- Carries air along one side of a folding chain, from the pouch at an upper hinge to the one at a lower hinge, past a middle hinge that must stay on separate air.
- Datum: the ball's centre. In the everyday shape the two pouch necks, 2 mm bore, are 50.2 mm out and 33.6 mm above and below.
- The necks open sideways, 15.5 mm from the chain's middle plane; the links' sides are at 15 mm.
- In use the necks move between about 40 and 72 mm apart. The channel must never pull on them or hinder the fold.
- Pressure 0.5 bar, 0.6 at most. Airtight joints to both pouches.
- A hand may brush against it. 40 a year, made by hand.

Necks that come 32 mm closer together rule out a stiff tube, so this is a soft, flat sleeve of TPU-coated nylon. It measures about 77 mm from neck to neck along its middle, 5 mm more than the widest spacing, and stays slack.

The sleeve is folded lengthwise over a core and heat-sealed along both edges. It is 11 mm wide, with an oval bore of 4.4 × 1.2 mm down the middle. That is 4.1 mm² of passage, more than the 3.1 mm² of a 2 mm neck, and it leaves 3.3 mm on each side for the seam.

A straight middle part, 56.3 mm from the ball's axis, runs past the middle hinge. At each end the sleeve turns sharply inward to a short flap, where a 2 mm neck leads sideways to the pouch and is sealed round it. A neck that stopped flush with the pouch's, 15.5 mm from the chain's middle plane, would overlap nothing and couldn't be sealed, so each runs 1.5 mm further and laps the pouch's neck over its full length of 1.5 mm. The pouch's neck is 2.6 mm outside and lies in a sealed margin, so a closed neck of 2 mm bore won't go over it: the added length is two open plies, and one is sealed to each face of the pouch's edge. They are 5.2 mm wide, which leaves 1.3 mm to seal on each side of the neck. The sleeve's lengthwise fold lies at its other edge, or these plies couldn't open.

The laps reach 1 mm in between the links. With its hinge fully folded, the links leave 2.7 mm there for a lapped neck of 3.2 mm; it is soft, and flattens by the missing 0.5 mm.

The part in CadQuery (millimetres):

```python
"""Side channel. The origin is in the sleeve's middle plane, 21 mm straight to the side of the ball's centre; x points outward, z up, and the necks open toward -y."""

import math
import cadquery as cq

PITCH = 37  # hinge to hinge
HUB_REACH = 16  # a hub's centre to its hinges
FOLDS = (8, 70, 24, 70, 8)  # J1 (top) to J5 as drawn; 0 is flat, and they add up to 180
PLY = 0.3  # TPU-coated nylon
KNUCKLE_NECK_AT, KNUCKLE_NECK_D = 3.6, 2
SIDE_W, SIDE_BORE_W, SIDE_BORE_H = 11, 4.4, 1.2  # the sleeve's width, and its oval bore
SIDE_SHOULDER, SIDE_CREST, SIDE_STRAIGHT = 54.8, 56.3, 24  # radii from the ball's axis, and the flat in the middle
SIDE_FOLD_R, SIDE_BOW_R, FLAP_DIP, FLAP_TIP = 2, 100, 22, 2.6
NECK_LAP = 1.5  # each neck ends in two open plies that run this far over the pouch's edge
ARCH_W = 10
FAR = 200


def sin(degrees):
    return math.sin(math.radians(degrees))


def cos(degrees):
    return math.cos(math.radians(degrees))


def tan(degrees):
    return math.tan(math.radians(degrees))


HALF_HEIGHT = PITCH * (sin(FOLDS[0]) + sin(FOLDS[0] + FOLDS[1]))


def turn(degrees):
    return cq.Location((0, 0, 0), (0, 1, 0), degrees)


def hinge(k):
    """Hinge k (0 is J1): y along its axis, x along the link before it."""
    place = cq.Location((HUB_REACH, 0, HALF_HEIGHT))
    for fold in FOLDS[:k]:
        place = place * turn(fold) * cq.Location((PITCH, 0, 0))
    return place


def wedge(k):
    """The middle of the wedge between two blocks: x inward from hinge k, z down the chain."""
    return hinge(k) * turn(FOLDS[k] / 2 + 90)


def line_of(course):
    """A polyline in the XZ plane with its inner corners rounded."""
    corners, radii = course
    points = [cq.Vector(x, z, 0) for x, z in corners]
    line = cq.Workplane("XZ").moveTo(*corners[0])
    for before, corner, after, radius in zip(points, points[1:], points[2:], radii):
        back, on = (before - corner).normalized(), (after - corner).normalized()
        setback = radius / math.tan(back.getAngle(on) / 2)
        start, end = corner + back * setback, corner + on * setback
        line = line.lineTo(start.x, start.y).tangentArcPoint((end.x, end.y), relative=False)
    return line.lineTo(*corners[-1]).wire()


def along(course, section):
    """A section swept along a course: its x lies across the ribbon, and its y points to the left of the way."""
    line = line_of(course)
    start = cq.Plane(origin=line.val().startPoint(), xDir=(0, 1, 0), normal=line.val().tangentAt(0))
    return cq.Workplane(start).placeSketch(section).sweep(line).val()


def spot(place, x, z):
    point = (place * cq.Location((x, 0, z))).toTuple()[0]
    return (point[0], point[2])


def capsule(radius, straight):
    """A rod with round ends along y."""
    end, bend = straight / 2, radius * sin(45)
    return (
        cq.Workplane("YZ")
        .moveTo(-end - radius, 0)
        .threePointArc((-end - bend, -bend), (-end, -radius))
        .lineTo(end, -radius)
        .threePointArc((end + bend, -bend), (end + radius, 0))
        .close()
        .revolve(360, (0, 0, 0), (1, 0, 0))
        .val()
    )


def bag(outside, margins, inside, low, high):
    """Skin and sealed margins round a room; necks are cut open where they leave the box from low to high."""
    skin = outside[0].fuse(*outside[1:], *margins).clean()
    box = cq.Workplane("XY").box(*(b - a for a, b in zip(low, high)), centered=False).translate(low)
    return cq.Workplane(obj=skin.cut(*inside).clean()).intersect(box)


def necks_of(necks, grow):
    """Round ways across a ribbon. Each is (place, diameter, y of its closed end, way along y)."""
    return [capsule(diameter / 2 + grow, ARCH_W).moved(place * cq.Location((0, start + toward * ARCH_W / 2, 0)))
            for place, diameter, start, toward in necks]


_neck = spot(wedge(1), KNUCKLE_NECK_AT, 0)
_upper = [(_neck[0] - FLAP_TIP * cos(FLAP_DIP), _neck[1] - FLAP_TIP * sin(FLAP_DIP)),
          (SIDE_SHOULDER, _neck[1] + (SIDE_SHOULDER - _neck[0]) * tan(FLAP_DIP)), (SIDE_CREST, SIDE_STRAIGHT / 2)]
SIDE_COURSE = (_upper + [(x, -z) for x, z in reversed(_upper)], [SIDE_FOLD_R, SIDE_BOW_R, SIDE_BOW_R, SIDE_FOLD_R])
SIDE_BORE_COURSE = ([_neck, *SIDE_COURSE[0][1:-1], (_neck[0], -_neck[1])], SIDE_COURSE[1])
SIDE_NECKS = [(cq.Location((_neck[0], 0, end * _neck[1])), KNUCKLE_NECK_D, SIDE_BORE_W / 2, -1) for end in (1, -1)]


def side_room(grow, necks):
    bore = cq.Sketch().ellipse(SIDE_BORE_W / 2 + grow, SIDE_BORE_H / 2 + grow)
    return [along(SIDE_BORE_COURSE, bore), *necks_of(necks, grow)]


def pouch_edges(grow, width):
    """The pouches' edges round their necks, 25 degrees steeper than the flaps; grown by a ply, they are the outside of the laps."""
    tube = cq.Workplane("XZ").circle(KNUCKLE_NECK_D / 2 + PLY + grow).extrude(NECK_LAP + grow, both=True)
    edge = cq.Workplane("XY").box(width, 2 * (NECK_LAP + grow), 2 * (PLY + grow)).union(tube)
    return [edge.val().moved(wedge(k) * cq.Location((KNUCKLE_NECK_AT, -SIDE_W / 2 - NECK_LAP, 0))) for k in (1, 3)]


necks = SIDE_NECKS

result = bag(side_room(PLY, necks), [along(SIDE_COURSE, cq.Sketch().rect(SIDE_W, 2 * PLY)), *pouch_edges(PLY, 2 * FLAP_TIP)],
             [*side_room(0, necks), *pouch_edges(0, SIDE_W)], (0, -SIDE_W / 2 - NECK_LAP, -FAR), (FAR, SIDE_W / 2, FAR))
```
